A small quadcopter has a sloping guard on each side, 30 degrees down outward, which keeps its propellers off walls and carries its feet. Positions are u, down the slope from the ridge, and v, aft of the cross beam, in mm.

- Upright M2 screws cross it at (9.5, -31), (35.8, -1) and (22.3, 50.5).
- Propellers sweep 51.2 mm circles, seen from above, about upright axes at (43.4, ±30.5). Near the outer edge the blades rise almost to the guard: stay outside the circles there.
- Soft feet clip over corners at (83.8, -48) and (83.8, 47).
- A battery band, 8 mm wide and 1 mm thick, hooks on by a 2 x 12 mm pin at (22.5, 5.7), pulls 9 N and comes off without tools.
- A 5.8 GHz antenna stem, 1.8 mm thick, passes at (29.3, 0.9).
- Hard landing: 9.5 N up, shared by both toes, 62 mm from the craft's middle. A 0.5 m fall of the 175 g craft on one corner should not break it.
- 800 a year, for left and right.

The antenna rules out a conducting plate, so I rout the guard from 2.5 mm phenolic laminate. It is a frame of narrow bars with a middle rib. The outer bar passes just under 2 mm outside the propeller circles, seen from above.

An upright screw in a 30 degree plate needs 2 / cos 30 + 2.5 x tan 30 = 3.75 mm along the slope, so the holes are slots of 4.2 x 2.2 mm. They are centred on the plate's middle plane, and the same piece turned over fits the other side.

The band's slot is 1.8 mm wide, too narrow for the pin, and a side channel lets the band in edgewise.

The rib narrows to 3.8 mm, 25 mm inboard of the toes. A hard landing gives at most 9.5 x 25 / 4.0 mm³ = 60 MPa there. The corner fall is not met: I estimate breakage from 5 to 10 cm, still to be tested.

The part in build123d (millimetres):

```python
"""Guard. One plate for both sides: the left one is turned over."""

from math import cos, radians, sin
from build123d import *

M2_CLEAR = 2.2
ARM_ROOT = 30.4
SLOPE = 30
GUARD_T = 2.5
GUARD_MID = -0.5
CORNER_U, CORNER_V, CORNER_R, INNER_CORNER = 83.8, 47.5, 3, (-4.2, 0.8)
RAIL_U, RAIL_OUT, EAR_U, EAR_V = 18.3, 21.5, 6, -26
NOSE_SCREW, MID_SCREW, TAIL_SCREW = (7.6, -31), (ARM_ROOT, -1), (18.7, 50.5)  # upright screws, in plan
SCREW_SLOT = 4.2
BAND_U = 22.5
BAND_SLOT = 1.8


def rounded(corners):
    """A flat shape through corners (x, y, radius)."""
    with BuildSketch() as shape:
        with BuildLine():
            FilletPolyline([c[:2] for c in corners], radius=[c[2] for c in corners], close=True)
        make_face()
    return shape.sketch


front, rear = GUARD_MID - CORNER_V, GUARD_MID + CORNER_V
inner_u, inner_v = CORNER_U + INNER_CORNER[0], INNER_CORNER[1]
slot_in, slot_out = BAND_U - BAND_SLOT / 2, BAND_U + BAND_SLOT / 2
outline = [(EAR_U, EAR_V, 1.5), (EAR_U, -33, 2), (11, -38.5, 2), (11, -51, 2), (28.5, -61, 2), (59.5, -61, 2), (CORNER_U, front, CORNER_R),
           (76.8, -18.5, 10), (76.8, 17.5, 10), (CORNER_U, rear, CORNER_R), (59.5, 60, 2), (26.3, 60, 2), (RAIL_U, 51.5, 2), (RAIL_U, EAR_V, 1)]
front_window = [(RAIL_OUT, -7.6, 1.2), (RAIL_OUT, -26.8, 1), (17.3, -29.7, 1), (17.3, -48.5, 4), (32.3, -57.6, 3), (59, -57.6, 2),
                (inner_u, front + inner_v, 1.5), (70.8, -2.6, 5), (42.5, -2.6, 10)]
rear_window = [(RAIL_OUT, 45, 1.5), (RAIL_OUT, 18, 3), (25.6, 12.5, 2), (25.6, 9.2, 0.5), (slot_out, 9.2, 0.5), (slot_out, 11, 0.8), (slot_in, 11, 0.8),
               (slot_in, 1, 0.8), (slot_out, 1, 0.8), (slot_out, 7.4, 0.5), (25.8, 7.4, 1), (28, 5.3, 3), (43, 1.2, 10), (70.3, 1.2, 3),
               (inner_u, rear - inner_v, 1.5), (59, 56.5, 2), (33, 56.5, 3)]
antenna_window = [(26.2, -5.3, 1.2), (32.3, -3.8, 1.2), (32.3, 1.6, 1.2), (26.2, 3.2, 1.2)]
with BuildPart() as guard:
    with BuildSketch():
        add(rounded(outline))
        for window in (front_window, rear_window, antenna_window):
            add(rounded(window), mode=Mode.SUBTRACT)
        # Slots, because the screws stand upright in the sloping plate
        with Locations(*(((x + GUARD_T / 2 * sin(radians(SLOPE))) / cos(radians(SLOPE)), y) for x, y in (NOSE_SCREW, MID_SCREW, TAIL_SCREW))):
            SlotOverall(SCREW_SLOT, M2_CLEAR, mode=Mode.SUBTRACT)
    extrude(amount=GUARD_T / 2, both=True)

result = guard.part
```
